This is the fixed right-hand upright of a robot's two-stage lift mast. A sliding mast runs up beside and partly inside it. Datum: robot centre line, x outward; y rearward from the drive axle; z from the floor.

- Stands from z = 35 to 3,300 in a socket with its side plate at x = 385. M12 bolts at y = 205, z = 70, 120, 170, 220, and at y = 412, z = 320, 370. They screw into nut plates inside the column, each held by a countersunk M5 midway between its two bolts.
- Sliding mast: fills x = 290 to 345, y = 250 to 370. Its two 52 mm rollers, at x = 347 to 365, need facing tracks 145 apart, from y = 240 to 385.
- A 25.4 mm guide shoe at x = 319.6, ending at y = 397, must be held both ways across the robot.
- Seven tray bars behind, at y = 440: M8 at x = 308 and 330, from z = 750 every 400.
- Carries the sliding mast's upper stop and guide roller: M8 through the front at x = 319.35, z = 2,760 and 2,810 for the stop, 3,205 and 3,255 for the guide. A slide pad's M8 goes through the side at y = 310, z = 3,260.
- Head beam behind, at y = 440: M8 at x = 320, z = 3,215 and 3,255.
- The other holes are for backing plates, covers, switches, a stop button's bracket, cable saddles and leads.
- Forward bending moment 415 N m; sideways loads through the shoe.
- Leads run down inside. 300 a year.

Tracks, groove, cable duct and structure all run the full 3,265 mm, so one extrusion can hold them. Anodised 6063-T6 comes from the extruder ready to saw and drill in a jig. A steel fabrication would need its tracks machined over that length.

The profile is 90 x 270 mm. An open slot takes the rollers between a 6 mm lip in front and a closed box at the rear. The box's front wall is the rear track, and in it lies the shoe's groove, 26 wide and 14 deep, with 0.3 mm of play a side. The box also stiffens the profile and carries the leads.

Walls follow the screws: 8 mm at the flanges, where the socket bolts clamp, and 10 mm at the back, where the tray bars' M8 threads sit. Elsewhere 4 to 6 mm is enough.

The fore-and-aft second moment comes to about 45 x 10⁶ mm⁴. At 415 N m the head leans less than 1 mm.

The part in build123d (millimetres):

```python
"""Right column."""

import math
from build123d import *

SIDES = (1, -1)
THICK = 12.7
CLEAR = {3: 3.4, 4: 4.5, 5: 5.5, 6: 6.6, 8: 9, 10: 11, 12: 13.5, 16: 17.5}  # ISO 273 clearance holes
SUNK = 2.24  # ISO 10642 head, in diameters
MAST_STROKE = 2755
FLOOR = 35
LEAD_HOLE = 11
COLUMN_IN, COLUMN_OUT, COLUMN_FRONT, COLUMN_BACK, COLUMN_TOP = 295, 385, 170, 440, 3300
FLANGE_T, BACK_WALL, WALL, TRACK_T, SLOT_X, SLOT_FRONT, SLOT_BACK, LIP_X = 8, 10, 4, 6, 370, 240, 385, 348
GROOVE_X, GROOVE_W, GROOVE_BACK = 319.6, 26, 399  # guides the inner mast's foot both ways across the robot
FOOT_BOLTS = ((205, 95), (205, 195), (412, 345))  # middles of pairs of M12
FOOT_PAIR = 50
TRAY_LOW, TRAY_PITCH, TRAYS = 750, 400, 6
BAR_SCREWS = (308, 330)
HEAD_SCREWS = ((320, 3215), (320, 3255))
GUARD_SCREWS = ((412, 3210), (412, 3275))
GUIDE_Z, STOP_Z, GUIDE_PAIR, BLOCK_X = 3230, 2785, 50, 313
BACKING_SCREWS = (70, 105)
BACKING_WAYS = {STOP_Z: 1, GUIDE_Z: -1}
SADDLE_X = 318
TOP_SADDLE_Z = 3000
SADDLE_Z = {1: [647 + 510 * k for k in range(5)]}
SADDLE_Z[-1] = [*SADDLE_Z[1], TOP_SADDLE_Z]  # the trailing cable climbs the left column
TRIM_SCREWS = ((275, 440), (412, 440), (275, 1160), (412, 1380))
BUTTON_Z = 1381
BRACKET_SCREWS = ((352, -70), (352, 70))
HEAD_PAD_Z, TOP_SWITCH_Z, COLUMN_PORT, COLUMN_PORT_D, BUTTON_LEAD_X, RADIO_LEAD = 3260, 2840, (417, 100), 25, 368, (312, 3182)
STOP_BUSH = (10.5, 20, 40, 30)
INNER_OUT = 345
INNER_Y = 310
CHEEK_X = INNER_OUT - THICK
FOOT_ROLLER_Z = 95
FOOT_LUG = (195, 110)
MAST_STOP = (212, FOOT_LUG[1] + MAST_STROKE + STOP_BUSH[2] / 2)
ROPE_SWITCH_AT = (317, 3030)
ROPE_SWITCH_SCREWS = ((-10, 0), (10, 0))
ROPE_SWITCH_LEAD = (317, 2950)


def around(centre, offsets):
    return [(centre[0] + x, centre[1] + y) for x, y in offsets]


def box_corners(x0, x1, y0, y1):
    return [(x0, y0), (x1, y0), (x1, y1), (x0, y1)]


class Outline(BaseSketchObject):
    """A polygon of corners (x, y) or (x, y, radius); r rounds those that name no radius."""

    def __init__(self, corners, r=0, mode=Mode.ADD):
        at, ends, edges = [Vector(*p[:2]) for p in corners], [], []
        for k, p in enumerate(at):
            radius = corners[k][2] if len(corners[k]) > 2 else r
            a, b = (at[k - 1] - p).normalized(), (at[(k + 1) % len(at)] - p).normalized()
            half = math.acos(max(-1, min(1, a.dot(b)))) / 2
            back = radius / math.tan(half)
            ends.append((p + a * back, p + (a + b).normalized() * (radius / math.sin(half) - radius) if radius else None, p + b * back))
        for (start, middle, end), following in zip(ends, ends[1:] + ends[:1]):
            if middle is not None:
                edges.append(Edge.make_three_point_arc(start, middle, end))
            if (following[0] - end).length > 1e-6:
                edges.append(Edge.make_line(end, following[0]))
        face = Face(Wire(edges))
        super().__init__(face if face.normal_at().Z > 0 else -face, mode=mode)


def drill(d, depth, points, way):
    """Holes from the given points into the part, along way."""
    with Locations(*[Plane(origin=p, z_dir=way) for p in points]):
        Cylinder(d / 2, depth, align=(Align.CENTER, Align.CENTER, Align.MIN), mode=Mode.SUBTRACT)


FOOT_HOLES = [(y, z + s * FOOT_PAIR / 2) for y, z in FOOT_BOLTS for s in SIDES]
BAR_LEVELS = [TRAY_LOW + TRAY_PITCH * k for k in range(TRAYS + 1)]
DOWN_SWITCH = (CHEEK_X + THICK / 2, FOOT_ROLLER_Z - 7)


def outer_section():
    """A channel with a hollow web and a box behind; the inner mast's foot rolls in the slot between lip and box, and its shoe slides in the box's groove. Gives outline and voids."""
    solid, flange_y, lip = COLUMN_OUT - FLANGE_T, COLUMN_FRONT + FLANGE_T, SLOT_FRONT - TRACK_T
    near, far, wall, back = GROOVE_X - GROOVE_W / 2, GROOVE_X + GROOVE_W / 2, WALL + 1, COLUMN_BACK - BACK_WALL
    outline = [(COLUMN_IN, COLUMN_FRONT, 2), (COLUMN_OUT, COLUMN_FRONT, 3), (COLUMN_OUT, COLUMN_BACK, 3), (COLUMN_IN, COLUMN_BACK, 3), (COLUMN_IN, SLOT_BACK, 3),
               (near, SLOT_BACK, 1), (near, GROOVE_BACK, 1), (far, GROOVE_BACK, 1), (far, SLOT_BACK, 1),
               (SLOT_X, SLOT_BACK, 1), (SLOT_X, SLOT_FRONT, 1), (LIP_X, SLOT_FRONT, 1), (LIP_X, lip, 1), (solid, lip, 2), (solid, flange_y, 2), (COLUMN_IN, flange_y, 2)]
    voids = [box_corners(SLOT_X + WALL, COLUMN_OUT - WALL, SLOT_FRONT, INNER_Y - 12), box_corners(SLOT_X + WALL, COLUMN_OUT - WALL, INNER_Y + 12, SLOT_BACK),
             [(COLUMN_IN + wall, GROOVE_BACK + wall), (far + wall, GROOVE_BACK + wall), (far + wall, SLOT_BACK + TRACK_T), (solid, SLOT_BACK + TRACK_T), (solid, back), (COLUMN_IN + wall, back)]]
    return outline, [[(*p, 1) for p in void] for void in voids]


def extruded(section, z0, z1):
    outline, voids = section
    with BuildSketch(Plane.XY.offset(z0)) as profile:
        Outline(outline)
        for void in voids:
            Outline(void, mode=Mode.SUBTRACT)
    extrude(profile.sketch, z1 - z0)


def pair(z):
    return [z + s * GUIDE_PAIR / 2 for s in SIDES]


def outer_column(s):
    extruded(outer_section(), FLOOR, COLUMN_TOP)
    front = lambda points: [(x, COLUMN_FRONT, z) for x, z in points]
    back = lambda points: [(x, COLUMN_BACK, z) for x, z in points]
    side = lambda points: [(COLUMN_OUT, y, z) for y, z in points]
    drill(CLEAR[8], FLANGE_T, front([(BLOCK_X + THICK / 2, z) for z in pair(GUIDE_Z) + pair(STOP_Z)]), (0, 1, 0))
    drill(5, FLANGE_T, front([(BLOCK_X + THICK / 2, z + way * v) for z, way in BACKING_WAYS.items() for v in BACKING_SCREWS]), (0, 1, 0))
    drill(CLEAR[5], FLANGE_T, front([(SADDLE_X, z) for z in SADDLE_Z[s]]), (0, 1, 0))
    drill(8, BACK_WALL, back([(x, z) for x in BAR_SCREWS for z in BAR_LEVELS] + list(HEAD_SCREWS)), (0, -1, 0))
    drill(5, BACK_WALL, back(around((0, BUTTON_Z), BRACKET_SCREWS)), (0, -1, 0))
    drill(CLEAR[12], FLANGE_T, side(FOOT_HOLES), (-1, 0, 0))
    with Locations(*[Plane(origin=p, z_dir=(1, 0, 0)) for p in side(FOOT_BOLTS)]):  # each nut plate is screwed in before the column is stood up
        CounterSinkHole(CLEAR[5] / 2, SUNK * 5 / 2, FLANGE_T, 90)
    drill(5, FLANGE_T, side(GUARD_SCREWS), (-1, 0, 0))
    for p in TRIM_SCREWS:
        drill(4, FLANGE_T if p[0] > SLOT_BACK else WALL, side([p]), (-1, 0, 0))
    drill(CLEAR[8], COLUMN_OUT - SLOT_X, side([(INNER_Y, HEAD_PAD_Z)]), (-1, 0, 0))
    drill(4, BACK_WALL, back(around(ROPE_SWITCH_AT, ROPE_SWITCH_SCREWS)), (0, -1, 0))
    drill(LEAD_HOLE, BACK_WALL, back([(BUTTON_LEAD_X, BUTTON_Z), ROPE_SWITCH_LEAD]), (0, -1, 0))  # leads run down the box
    drill(COLUMN_PORT_D, WALL + 1, [(COLUMN_IN, *COLUMN_PORT)], (1, 0, 0))


with BuildPart() as column:
    outer_column(1)
    drill(LEAD_HOLE, BACK_WALL, [(RADIO_LEAD[0], COLUMN_BACK, RADIO_LEAD[1])], (0, -1, 0))
    drill(CLEAR[12], FLANGE_T, [(DOWN_SWITCH[0], COLUMN_FRONT, DOWN_SWITCH[1])], (0, 1, 0))
    drill(CLEAR[4], FLANGE_T, [(COLUMN_OUT, MAST_STOP[0], TOP_SWITCH_Z + s * 10) for s in SIDES], (-1, 0, 0))

result = column.part
```
